This container catches the broken stems of a hand riveter, which slide into it from a tube on its axis. Datum: the rear face of a steel collar that it seats against.
- Collar: 38.8 mm bore, 1.5 mm thick. The part must clamp it when screwed home.
- Cap, ahead of the collar: 38.5 mm bore, its floor 12.7 mm ahead of the datum. Its inside thread is round, 4 mm pitch, 1.25 turns, with a crest of 36.9 mm; the middle of its bead runs from 8.45 to 3.45 mm ahead of the datum.
- A 24 mm washer, a nut and the tube's end stand inside the cap, up to 2.5 mm ahead of the datum.
- Room behind the collar: a spanner blade lies 22.6 mm off the axis on one side, and the user's hands begin 74 mm back.
- Contents: at least 50 steel stems, 4 mm thick and 40 mm long, with oil on them.
- Emptied by hand, without tools; survives being dropped.
- 10,000 a year.

Fifty stems are 25 cm3 of solid steel, but they lie loose, so I want about three times that. A body 41 mm across and 84 mm long over the neck gives some 80 cm3 behind the neck and stays clear of the blade and the hands.

A hollow shape with a narrower neck is a job for extrusion blow moulding. Polypropylene takes the oil and the knocks, with a wall of 1.2 mm and corners rounded to 3 mm.

The neck is 36.6 mm outside and about 34 mm inside. It passes over the washer and nut, and lets the stems tip out freely. Its thread bead stands 0.8 mm proud, with the cap's 4 mm pitch and 1.25 turns, so it comes off in little more than a turn.

A 45 degree shoulder seats in the collar's bore. It centres itself there and clamps the collar against the cap.

The model, in FreeCAD:

```python
"""Bottle. z runs rearward from the mouth of the neck; the brief's datum, the collar's rear face, is at z = 12.2."""

import FreeCAD as App
import Part
from FreeCAD import Vector

CAP_L = 14
BOTTLE_R, BOTTLE_L, BOTTLE_CORNER = 20.5, 84, 3
NECK_R, BOTTLE_WALL, BOTTLE_Z = 18.3, 1.2, 3.3
NECK_PITCH = 4
NECK_TURNS = 1.25
NECK_BEAD = 1.1
NECK_DEPTH = 0.8
NECK_START = 2
SPANNER_T = 1.5
COLLAR_BORE_R = 19.4


def neck_thread(radius, z):
    """The coarse round thread of bottle and cap."""
    helix = Part.Wire(Part.makeHelix(NECK_PITCH, NECK_PITCH * NECK_TURNS, radius).Edges)
    bead = Part.Wire(Part.Circle(Vector(radius, 0, 0), Vector(0, -1, 0), NECK_BEAD).toShape())
    return helix.makePipeShell([bead], True, True).translated(Vector(0, 0, z))


def bottle_shape(wall=0):
    """The outside, or with a wall the room inside."""
    shoulder = CAP_L + SPANNER_T - BOTTLE_Z + BOTTLE_R - COLLAR_BORE_R + wall * 0.4  # it seats in the spanner's collar
    neck, r, end = NECK_R - wall, BOTTLE_R - wall, BOTTLE_L - wall
    points = [(0, 0), (neck, 0), (neck, shoulder - r + neck), (r, shoulder), (r, end), (0, end), (0, 0)]
    profile = Part.Face(Part.makePolygon([Vector(x, 0, z) for x, z in points]))
    body = profile.revolve(Vector(0, 0, 0), Vector(0, 0, 1), 360)
    # the two longest edges are the circles at the shoulder and the end
    rims = sorted(body.Edges, key=lambda e: e.Length)[-2:]
    body = body.makeFillet(BOTTLE_CORNER - wall, rims)
    return body.fuse(neck_thread(neck - NECK_BEAD + NECK_DEPTH / (2 if wall else 1), NECK_START))


result = bottle_shape().cut(bottle_shape(BOTTLE_WALL))
Part.show(result)
```
